- The turning shaft of a vertical elbow joint: it carries a 1.8 m forearm on top. Heights are from the lower face of the bearing housing, which is 150 mm high.
- Two taper roller bearings 32012, bore 60 mm. The outer faces of their cones lie at 7 and 135 mm, with a spacer tube between them.
- A KM12 nut (M60 x 2) with its tab washer clamps the cones from below.
- A lip seal for a 75 mm shaft sits at 140 to 150 mm.
- On top, from 180 mm: a 15 mm stop arm, a 6 mm brake disc and the forearm's hub. All centre on 50 mm and have five 13 mm holes on a 78 mm circle, one opposite the forearm. The hub is 105 mm across, with a centring bore 10 mm deep.
- A 16 mm hose bundle passes along the axis.
- Load: 4.2 kN·m of bending. Indoors, greased.
- 150 a year.

All of the forearm's bending passes through the 60 mm journal at the upper bearing. With a 25 mm bore for the hoses, the stress there is 4.2 kN·m / 20,600 mm³ = 204 MPa. Quenched and tempered 42CrMo4 leaves a good margin for the shoulder's 1.5 mm fillet. The spindle is turned in one piece, and the bearing seats are ground.

Above the upper cone the shaft steps up to 75 mm for the seal, then to a flange 105 mm across and 28 mm thick, as wide as the hub. The flange starts at 152 mm and so clears the housing by 2 mm. Five M12 threads, 21 mm deep, take the screws that clamp hub, disc and stop arm together.

A 49.95 mm pilot rises 29 mm. It passes through stop arm and disc and enters the hub by 8 mm. At the lower end are the M60 x 2 thread, a relief groove and a 9 mm keyway for the washer's tab, where the bending is small.

Both mouths of the hose bore are rounded to a 2 mm radius. The hoses bend there and twist as the elbow turns, so sharp edges would chafe them.

The part in FreeCAD (millimetres):

```python
"""Elbow spindle."""

import math
import FreeCAD as App
import Part
from FreeCAD import Vector

G6 = 0.01
TAPER_ELBOW = (60, 95, 23, 23, 17.5, 1.5, 1.5, 8.2, 26, 16, 14.484, -139.198, 154.932)  # 32012
LOCKS = {80: (105, 15, 95, 112, 1.75, 10, 3.5), 60: (80, 11, 73, 86, 1.5, 8, 2.5), 40: (58, 9, 50, 62, 1.25, 6, 2.5)}  # DIN 981 nut: outside, height; DIN 5406 washer: ring, teeth, thickness, tab's width and depth
DISC_T = 6
HOSE_BORE = 25
ELBOW_Z = 73
ELBOW_SEATS = (30, 112)
ELBOW_COLLAR = 75
DISC_Z = 271
HUB_PCD, HUB_BOLTS, HUB_PILOT, SPINDLE_FLANGE_T = 78, 5, 50, 28  # M12 screws clamp hub, disc and stop arm on the spindle's flange
STOP_ARM_T = 15
HUB_D = 105
HUB_FIT = 10


def polar(r, angle):
    return r * math.cos(math.radians(angle)), r * math.sin(math.radians(angle))


def circle_of(pcd, count, z=0, start=0):
    return [Vector(*polar(pcd / 2, start + 360 * k / count), z) for k in range(count)]


def half(*points):
    """The half section (r, z) of a turned piece; a third number rounds that corner."""
    corners = []
    for i, point in enumerate(points):
        p = Vector(point[0], 0, point[1])
        if len(point) == 2:
            corners.append((p,))
            continue
        before, after = points[i - 1], points[(i + 1) % len(points)]
        u = (Vector(before[0], 0, before[1]) - p).normalize()
        v = (Vector(after[0], 0, after[1]) - p).normalize()
        radius, angle = point[2], u.getAngle(v) / 2
        length = radius / math.tan(angle)
        middle = p + (u + v).normalize() * (radius / math.sin(angle) - radius)
        corners.append((p + u * length, middle, p + v * length))
    edges = []
    for i, corner in enumerate(corners):
        if len(corner) == 3:
            edges.append(Part.Arc(*corner).toShape())
        edges.append(Part.LineSegment(corner[-1], corners[(i + 1) % len(corners)][0]).toShape())
    return Part.Face(Part.Wire(edges))


def drill(shape, places, d, depth):
    """Holes go into the work along -z from each place, as its screw does."""
    return shape.cut([Part.makeCylinder(d / 2, depth, p, Vector(0, 0, -1)) for p in places])


def threaded_end(d, start, end):
    """Half section of a shaft's fine thread, from its chamfer to its relief groove."""
    way, r = math.copysign(1, end - start), d / 2
    return [(r - 1.5, start), (r, start + 1.5 * way), (r, end), (r - 1.5, end), (r - 1.5, end + 4 * way), (r - G6, end + 4 * way)]


def keyway_size(d):
    return LOCKS[d][5] + 1, LOCKS[d][6] + 0.5


def keyway(shape, d, start, end):
    """For the tab of a DIN 5406 washer: open at the shaft's end, it runs on under the bearing's cone."""
    width, depth = keyway_size(d)
    x, w = d / 2 - depth, width / 2
    low, high = min(start, end), max(start, end)
    a, b, c, e = Vector(x, -w, low), Vector(x, -w, high), Vector(x, w, high), Vector(x, w, low)
    slot = Part.Wire([
        Part.LineSegment(a, b).toShape(),
        Part.Arc(b, Vector(x, 0, high + w), c).toShape(),
        Part.LineSegment(c, e).toShape(),
        Part.Arc(e, Vector(x, 0, low - w), a).toShape(),
    ])
    return shape.cut(Part.Face(slot).extrude(Vector(depth + 1, 0, 0)))


def hub_bolts(z=0):
    """The forearm points along +x. One thread stands opposite it, where its weight pulls."""
    return circle_of(HUB_PCD, HUB_BOLTS, z, start=180)


ELBOW_NUT_Z = ELBOW_SEATS[0] - TAPER_ELBOW[2]
ELBOW_SPINDLE_END = -9
SPINDLE_TOP = DISC_Z - DISC_T / 2 - STOP_ARM_T - ELBOW_Z

r, back, under = TAPER_ELBOW[0] / 2, ELBOW_SEATS[1] + TAPER_ELBOW[2], SPINDLE_TOP - SPINDLE_FLANGE_T
collar, rim, pilot, tip = ELBOW_COLLAR / 2, HUB_D / 2, HUB_PILOT / 2 - 0.025, SPINDLE_TOP + STOP_ARM_T + DISC_T + HUB_FIT - 2
section = half((HOSE_BORE / 2, ELBOW_SPINDLE_END, 2), *threaded_end(2 * r, ELBOW_SPINDLE_END, ELBOW_NUT_Z), (r - G6, back, 1.5), (collar - 1.5, back), (collar, back + 3), (collar, under, 2),
               (rim, under), (rim, SPINDLE_TOP), (pilot, SPINDLE_TOP), (pilot, tip - 2), (pilot - 1, tip), (HOSE_BORE / 2, tip, 2))  # the bore's mouths are rounded, to spare the hoses
part = section.revolve(Vector(0, 0, 0), Vector(0, 0, 1), 360)
part = drill(part, hub_bolts(SPINDLE_TOP), 12, 21)
part = drill(part, hub_bolts(SPINDLE_TOP), 10.2, 24)
part = keyway(part, 2 * r, ELBOW_SPINDLE_END, ELBOW_NUT_Z)

result = part
Part.show(result)
```
